Small children open the doors and drawers of a doll wardrobe by this handle, gripping it with two or three fingers. It mounts on a 9 mm board. Centred on the screw axis, the board's outer face has an oblong recess 18.4 x 10.4 mm and 3 mm deep, with the long side level; a 3.2 mm hole runs through, countersunk to 6 mm at the back for a 3 x 25 screw. The handle must bear a 90 N pull straight out, must not turn, and must have no sharp edge or exposed screw tip. Each wardrobe has four, so 40,000 are needed a year.

Fingers need something to hook behind, so a half disc, about 34 wide, 17 high and 9 thick, stands 10 mm off the board on a neck. Its flat side faces down.

Disc and neck are one piece of beech, routed from board, tumbled and varnished, so there is no joint to fail. The neck is 18 x 10 mm and enters the recess with 0.2 mm all round. Being oblong, it keeps the knob level on a single screw.

That screw passes 6 mm of board and grips 19 mm of beech: 90 / (π x 3 x 19) = 0.5 MPa along the thread. The 2 mm pilot is 19.5 deep and stops 2.5 mm short of the front. The neck leaves 4 mm of wood beside the pilot at its narrowest, against splitting. The disc's edges are rounded to 1.5 mm and its lower corners to 2.5 mm.

CAD program (CadQuery, mm):

```python
"""Knob. Face down, neck up."""

import math

import cadquery as cq

BOARD = 9
KNOB_SCREW_L = 25
PILOT_D = 2
KNOB_R, KNOB_H, KNOB_T = 17.5, 17, 9
KNOB_DROP = 8  # from the screw to the flat underside
KNOB_CORNER_R, KNOB_EASE = 2.5, 1.5
KNOB_NECK_W, KNOB_NECK_H = 18, 10  # an oblong neck, keyed in a seat in the door or front
KNOB_SEAT_DEEP = 3
KNOB_STAND_OFF = 10
KNOB_NECK_L = KNOB_STAND_OFF + KNOB_SEAT_DEEP
KNOB_PILOT_DEEP = KNOB_SCREW_L - BOARD + KNOB_SEAT_DEEP + 0.5

half_flat = math.sqrt(KNOB_R**2 - (KNOB_H - KNOB_R) ** 2)

neck = (
    cq.Workplane("XY", origin=(0, 0, KNOB_T))
    .slot2D(KNOB_NECK_W, KNOB_NECK_H)
    .extrude(KNOB_NECK_L)
)

knob = (
    cq.Workplane("XY")
    .moveTo(-half_flat, -KNOB_DROP)
    .lineTo(half_flat, -KNOB_DROP)
    .threePointArc((0, KNOB_H - KNOB_DROP), (-half_flat, -KNOB_DROP))
    .close()
    .extrude(KNOB_T)
    .edges("|Z")
    .fillet(KNOB_CORNER_R)
    .faces("|Z")
    .edges()
    .fillet(KNOB_EASE)
    .union(neck)
    .faces(">Z")
    .workplane(origin=(0, 0, 0))
    .hole(PILOT_D, KNOB_PILOT_DEEP)
)

result = knob
```
